Four of these hold two decks of a small robot apart; 400 are needed a year. Heights are from the lower deck's top face, on the pillar's own axis.
- The upper deck's underside lies 30 mm up. The deck is 3 mm thick, with a 3.4 mm hole on the axis.
- The lower deck has a hexagon socket on the axis, 6 mm across flats and 1.4 mm deep, over a 1.6 mm floor with a 3.4 mm hole.
- An M3 x 10 screw comes from outside through each deck. Once the upper deck is on, the pillar is hard to hold against the screw's torque.
- The decks' edge runs 4.5 mm from the axis, and the pillar must stay inside it.
- Lifting the robot by its upper deck may put its whole weight, 3.4 N, on one pillar.
- Use is indoors.

Since it is hard to hold while the upper screw goes in, the pillar has to lock itself against turning. A hexagon spigot, 5.8 mm across flats and 1.4 mm long, does this in the deck's socket with 0.2 mm play, and also places the pillar.

The body is 7 mm across and 30 mm long, which stays 1 mm inside the decks' edge. It is printed in PLA, upright with the spigot up, so the wide end stands on the bed. The load then pulls across the layers, but 3.4 N on 34 mm² is only 0.1 MPa.

A 2.5 mm pilot runs right through, and the screws form their own threads in it. That saves eight nuts or inserts a robot. The lower screw gets 8.4 mm of plastic and the upper one 7 mm, so they don't meet. Chamfers of 0.4 mm lead in the spigot and both screws.

The model, in CadQuery:

```python
"""Pillar. Its head lies on z = 0, and the spigot points up."""

import math

import cadquery as cq

M3_PILOT = 2.5
LEAD_IN = 0.4
SPIGOT_L = 1.4
DECK_GAP = 30
PILLAR_D = 7
PILLAR_KEY_AF, PILLAR_TURN = 5.8, 30  # the hexagon spigot at its foot, with a flat toward the deck's edge

key_r = PILLAR_KEY_AF / 2 / math.cos(math.radians(30))
key_angles = [math.radians(PILLAR_TURN + 60 * i) for i in range(6)]

# it stands in the lower deck and takes the torque of both screws
spigot = (
    cq.Workplane("XY", origin=(0, 0, DECK_GAP))
    .polyline([(key_r * math.cos(a), key_r * math.sin(a)) for a in key_angles])
    .close()
    .extrude(SPIGOT_L)
    .faces(">Z")
    .edges()
    .chamfer(LEAD_IN)
)

pillar = (
    cq.Workplane("XY")
    .circle(PILLAR_D / 2)
    .extrude(DECK_GAP)
    .union(spigot)
    .faces(">Z")
    .workplane()
    .hole(M3_PILOT)
    .edges(cq.selectors.RadiusNthSelector(0))
    .chamfer(LEAD_IN)
)

result = pillar
```
